This piece closes the top of a toy quadcopter's tail over a 3 mm lamp; 300,000 are needed a year. From the middle of the front edge of its flat seat, the deck below is 1 mm thick, runs 9.5 mm back and has 1.6 mm holes 5.5 mm to each side and 4 mm back, while the roof ahead, which the piece continues, is 9 mm high at its crown with creases 9.7 mm out and 8.5 mm up. The lamp lies in a half saddle on the deck with its axis 2.8 mm up, shines rearward and ends 10.8 mm back, and a folded arm comes to rest on each flank, pushed by hand.

The cap has to match the roof, hold the lamp down and take two folded arms. I mould it in ABS with 1 mm walls, parted flat at its seat.

A raised middle about 19 mm wide carries the roof line rearward. Beside it the flanks slope down, which leaves the folded arms somewhere to lie.

Two 3.2 mm bosses stand over the deck's holes. Their pilots are 6 mm deep, so a 5 mm screw from below goes 4 mm into them and doesn't bottom, and no screw shows from above.

A half saddle 2 mm long, bored 3.05 mm, closes over the lamp. It stops 0.3 mm above the lamp's axis, so the two halves can't meet before the cap is seated.

The lamp shines through a window 5 mm wide and 4.5 mm high. It is open at the rim, so the core forms it without a slide.

The model, in build123d:

```python
"""Tail cap. The brief's datum lies at x = 0, y = 33, z = 47, with y rearward and z up; the cap itself begins 0.2 mm behind it."""

import math
from functools import cache
from build123d import *

CUT, KEEP = Mode.SUBTRACT, Mode.INTERSECT
WALL = 1.0
DRAFT = 1.0
SEAM = 0.2
PILOT_D = 1.1
BOSS_D = 3.2
Y_TAIL = 33
Y_STERN = 43
TAIL_PLAN = [(16.3, Y_TAIL - 4), (16.1, 38.2), (9.5, 45.8)]
SPINE = [(-42, 57.2, 14.2, 56.5, 20, 49.5), (-28, 58.3, 14.3, 57.4, 20, 49.2), (-14, 58.8, 14, 58, 20, 49), (0, 58.8, 13.2, 58, 20, 49),
         (16, 57.9, 11.9, 57.3, 20, 49), (33, 56, 9.7, 55.5, 20, 48), (47, 54.1, 8.4, 53.7, 20, 46.5)]
Z_TAIL = 47
FIN_W, WING = 9.3, [(Y_TAIL - 1, 56, 48.2), (47, 48.6, 44.5)]   # wing rows: y, z at the fin, z at x = 20
TAIL_SCREW = (5.5, 37)
TAIL_LAMP = (38.6, 49.8)
LAMP_D = 3
GLUE_GAP = 0.05


def tan(degrees):
    return math.tan(math.radians(degrees))


def both(half):
    """A whole outline from its left half."""
    return [*half, *((-x, y) for x, y in reversed(half))]


def rect(x0, x1, y0, y1):
    (x0, x1), (y0, y1) = sorted((x0, x1)), sorted((y0, y1))
    return [(x0, y0), (x1, y0), (x1, y1), (x0, y1)]


def inset(points, by):
    """An anticlockwise outline with each side moved inward."""
    out = []
    for a, b, c in zip([points[-1], *points], points, [*points[1:], points[0]]):
        u, v = (Vector(b) - Vector(a)).normalized(), (Vector(c) - Vector(b)).normalized()
        p = Vector(b) + Vector(-u.Y - v.Y, u.X + v.X) * (by / (1 + u.dot(v)))
        out.append((p.X, p.Y))
    return out


def outline(points, level, r=0):
    """The closed wire through points, at a height or on a sloping plane, with corners of radius r."""
    def lift(p):
        if not isinstance(level, Plane):
            return Vector(p.X, p.Y, level)
        o, n = level.origin, level.z_dir
        return Vector(p.X, p.Y, o.Z - (n.X * (p.X - o.X) + n.Y * (p.Y - o.Y)) / n.Z)
    corners = []
    for a, b, c in zip([points[-1], *points], points, [*points[1:], points[0]]):
        u, v = (Vector(a) - Vector(b)).normalized(), (Vector(c) - Vector(b)).normalized()
        half = math.radians(u.get_angle(v)) / 2
        run, rise = r / math.tan(half), r / math.sin(half) - r
        corners.append([lift(Vector(b) + step) for step in (u * run, (u + v).normalized() * rise, v * run)])
    edges = []
    for this, following in zip(corners, [*corners[1:], corners[0]]):
        if r:
            edges.append(Edge.make_three_point_arc(*this))
        edges.append(Edge.make_line(this[2], following[0]))
    return Wire(edges)


def stack(*levels, at=Plane.XY):
    """The ruled solid through levels of (outline, height, corner radius)."""
    return Solid.make_loft([at * outline(*level) for level in levels], ruled=True)


def tapered(points, z0, z1, angle=DRAFT, r=0, at=Plane.XY):
    """An outline at z0 that narrows by its draft toward z1."""
    return stack((points, z0, r), (inset(points, abs(z1 - z0) * tan(angle)), z1, r), at=at)


def rib(points, root, tip, angle=DRAFT / 2 + 0.1, at=Plane.XY):
    """A rib, or the steel of a pocket, whose outline is given at its tip."""
    return tapered(points, tip, root, -angle, at=at)


def post(x, y, root, tip, d, angle=0.8 * DRAFT, at=Plane.XY):
    """A boss, or the pin of a hole, whose diameter is given at its tip."""
    way = at.z_dir * math.copysign(1, root - tip)
    base = Plane(at.from_local_coords((x, y, tip)), x_dir=at.x_dir, z_dir=way)
    length = abs(root - tip)
    return Solid.make_cone(d / 2, d / 2 + length * tan(angle), length, base) if angle else Solid.make_cylinder(d / 2, length, base)


def hole(x, y, z0, z1, d, at=Plane.XY):
    return post(x, y, z0, z1, d, 0, at)


def pilot(x, y, mouth, end):
    """The cored hole in a boss, in which a screw forms its thread."""
    return post(x, y, mouth, end, PILOT_D + 0.05 - 2 * abs(end - mouth) * tan(0.7 * DRAFT), 0.7 * DRAFT)


def paired(*shapes):
    """Left-hand features and their mirror images."""
    return [*shapes, *(s.mirror(Plane.YZ) for s in shapes)]


def roof(rows, wall):
    """All below a crowned roof with a facet down each side, or below its inner face."""
    wires = []
    for y, top, x1, z1, x2, z2 in rows:
        p = inset([(x2, 20), (x2, z2), (x1, z1), (0, top), (-x1, z1), (-x2, z2), (-x2, 20)], wall)
        p = [Vector(x, y, z) for x, z in p]
        lines = [Edge.make_line(p[i], p[(i + 1) % 7]) for i in (4, 5, 6, 0, 1)]
        wires.append(Wire([Edge.make_three_point_arc(*p[2:5]), *lines]))
    return Solid.make_loft(wires)


@cache
def tail_skin(wall=0):
    wings = [Plane.XZ * outline(inset(both([(20, 30), (20, edge), (FIN_W - 1, ridge)]), wall), -y) for y, ridge, edge in WING]
    with BuildPart() as skin:
        add(tapered(inset(both([(FIN_W + 1.2, Y_TAIL - 5), (FIN_W - 0.4, 48)]), wall), Z_TAIL - 3, 60, 2))
        add(Solid.make_loft(wings, ruled=True))
        add(roof(SPINE, wall), mode=KEEP)
        add(tapered(inset(both(TAIL_PLAN), wall - 0.1), Z_TAIL - 2, 59, 2), mode=KEEP)
    return skin.part


def tail_room():
    return rib(rect(-30, 30, Y_TAIL + SEAM + 0.15, 60), Z_TAIL, 62)


def lamp_saddle(root):
    """Half a seat for the 3 mm tail lamp."""
    y, z = TAIL_LAMP
    return rib(rect(-2.4, 2.4, y + 1.2, y + 3.2), root, z + math.copysign(0.3, root - z)) - hole(0, z, -50, -30, LAMP_D + GLUE_GAP, Plane.XZ)


def tail_lamp_window():
    return rib(rect(-2.5, 2.5, Y_STERN, 50), Z_TAIL - 1, TAIL_LAMP[1] + 1.7)


@cache
def make_tail_cap():
    with BuildPart() as fittings:
        add(paired(post(*TAIL_SCREW, 58, Z_TAIL, BOSS_D)))
        add(lamp_saddle(58))
        add(tail_skin(WALL / 2), mode=KEEP)
    with BuildPart() as cap:
        add(tail_skin())
        add([tail_skin(WALL), tail_lamp_window()], mode=CUT)
        add(tail_room(), mode=KEEP)
        add(fittings.part)
        add(paired(pilot(*TAIL_SCREW, Z_TAIL - 0.1, Z_TAIL + 6)), mode=CUT)
    return cap.part


result = make_tail_cap()
```
